Two joints of a robot use the same gear to drive a hollow reducer, so 400 robots a year need 800. It bolts to the reducer's input sleeve, whose face is zero: an 80 mm spigot 2 mm high and six M5 threads on a 104 mm circle. It meshes with a module 1.5 pinion of 29 teeth at 102 mm centres in one joint, and of 22 teeth at 96.75 mm in the other. Both pinions' teeth run from -1 to +15 mm. A thin ball bearing, 70 x 90 x 10, steadies the gear from +16, where the housing wall begins, to +26. A fixed 60 mm tube passes through the middle. The gear room is 176 mm across and greased. Peak torque is 28 N m, and speed reaches 1,140 rpm in both directions. Play at the teeth is divided by 32.54 before it reaches the joint.

The centres and pinions fix 107 teeth of module 1.5, which gives a 163.5 mm tip circle and 6 mm of room round it. The teeth are 14 mm wide, inside the pinions' 16 mm, so small errors in height don't shorten the contact.

Peak tooth force is 28 N m over 80 mm, or 350 N. That bends the teeth with only about 40 MPa, so wear decides the material: 16MnCr5, turned, hobbed and case hardened. The flanks aren't ground, since the reducer divides their play. The sleeve's pilot and the bearing seat are ground after hardening, because they make the gear run true.

The six screw heads sink 6 mm into the face, with 8 mm of steel under them, so nothing stands toward the housing wall. A 76 mm shoulder holds the bearing 2 mm off the teeth. The bore is 62 mm, which clears the fixed tube by 1 mm all round and leaves a 4 mm wall under the bearing.

CAD program (FreeCAD, mm):

```python
"""Centre gear. The sleeve's face, zero in the brief, lies at z = 73 here."""

import math

import FreeCAD as App
import Part
from FreeCAD import Vector


def polar(radius, angle, z=0):
    return Vector(radius * math.cos(math.radians(angle)), radius * math.sin(math.radians(angle)), z)


def ring(pcd, count, z):
    return [polar(pcd / 2, 360 * k / count, z) for k in range(count)]


LEAD_IN = 0.5
CLEAR = 5.5  # M5
SINK = 10
MODULE, TEETH, Z0, Z1 = 1.5, 107, 73, 87
TIP = MODULE * (TEETH + 2)
BACKLASH = 0.08  # off each tooth; the flanks are hobbed and not ground
TUBE_D = 60
CENTRE_BEARING = (70, 90, 10)
CENTRE_BEARING_Z = 89
SLEEVE_PILOT = 80
BOLT_PCD, BOLT_COUNT, GRIP = 104, 6, 8  # grip: what the screws clamp
SPIGOT = 2
BEARING_SEAT = 0.02  # m5; it widens a thin inner ring, so the bearings have C3 clearance


def lands(z, *steps):
    """Corners (radius, z) of a stepped face that starts at z; each step is a diameter and the z where it ends."""
    starts = [z] + [end for _, end in steps]
    return [(d / 2, height) for (d, end), start in zip(steps, starts) for height in (start, end)]


def section(outside, inside):
    """The corners of half a turned piece, with a lead-in on each square outer edge."""
    points, corners = [Vector(r, z, 0) for r, z in outside + inside[::-1]], []
    for k, point in enumerate(points):
        back, ahead = points[k - 1] - point, points[(k + 1) % len(points)] - point
        size = min(LEAD_IN, 0.25 * back.Length, 0.25 * ahead.Length)
        if ahead.cross(back).z > 0:
            corners += [point + back * (size / back.Length), point + ahead * (size / ahead.Length)]
        else:
            corners.append(point)
    return [(corner.x, corner.y) for corner in corners]


def teeth():
    """The outline of a spur gear with 20 degree involute teeth."""
    pitch, pressure = MODULE * TEETH / 2, math.radians(20)
    base, root, top = pitch * math.cos(pressure), pitch - 1.25 * MODULE, TIP / 2 + 0.1
    foot = max(base, root + 0.3 * MODULE)

    def half_tooth(radius):
        roll = math.acos(base / radius)
        return math.degrees((math.pi * MODULE / 2 - BACKLASH) / (2 * pitch) + math.tan(pressure) - pressure - math.tan(roll) + roll)

    edges, step, heel = [], 360 / TEETH, half_tooth(foot) + math.degrees(0.15 * MODULE / root)
    for angle in (k * step for k in range(TEETH)):
        rising, falling = ([polar(radius, angle + side * half_tooth(radius)) for radius in (foot, pitch, top)] for side in (-1, 1))
        edges += [
            Part.LineSegment(polar(root, angle - heel), rising[0]).toShape(),
            Part.Arc(*rising).toShape(),
            Part.LineSegment(rising[2], falling[2]).toShape(),
            Part.Arc(*falling[::-1]).toShape(),
            Part.LineSegment(falling[0], polar(root, angle + heel)).toShape(),
            Part.LineSegment(polar(root, angle + heel), polar(root, angle + step - heel)).toShape(),
        ]
    return Part.Face(Part.Wire(edges))


bearing_top = CENTRE_BEARING_Z + CENTRE_BEARING[2]
outside = lands(Z0, (TIP, Z1), (CENTRE_BEARING[0] + 6, CENTRE_BEARING_Z), (CENTRE_BEARING[0] + BEARING_SEAT, bearing_top))
inside = lands(Z0, (SLEEVE_PILOT, Z0 + SPIGOT + 1), (TUBE_D + 2, bearing_top))

# The profile stands on the -x side, so that the seam falls in a gap between teeth
profile = [Vector(-r, 0, z) for r, z in section(outside, inside)]
blank = Part.Face(Part.makePolygon(profile + profile[:1])).revolve(Vector(0, 0, 0), Vector(0, 0, 1), 360)

# Screw holes, with the heads sunk
for point in ring(BOLT_PCD, BOLT_COUNT, Z0):
    blank = blank.cut(Part.makeCylinder(CLEAR / 2, Z1 - Z0 + 2, point - Vector(0, 0, 1)))
    blank = blank.cut(Part.makeCylinder(SINK / 2, Z1 - Z0 - GRIP, point + Vector(0, 0, GRIP)))

toothed = teeth().translated(Vector(0, 0, Z0 - 50)).extrude(Vector(0, 0, 100))
result = blank.common(toothed)
Part.show(result)
```
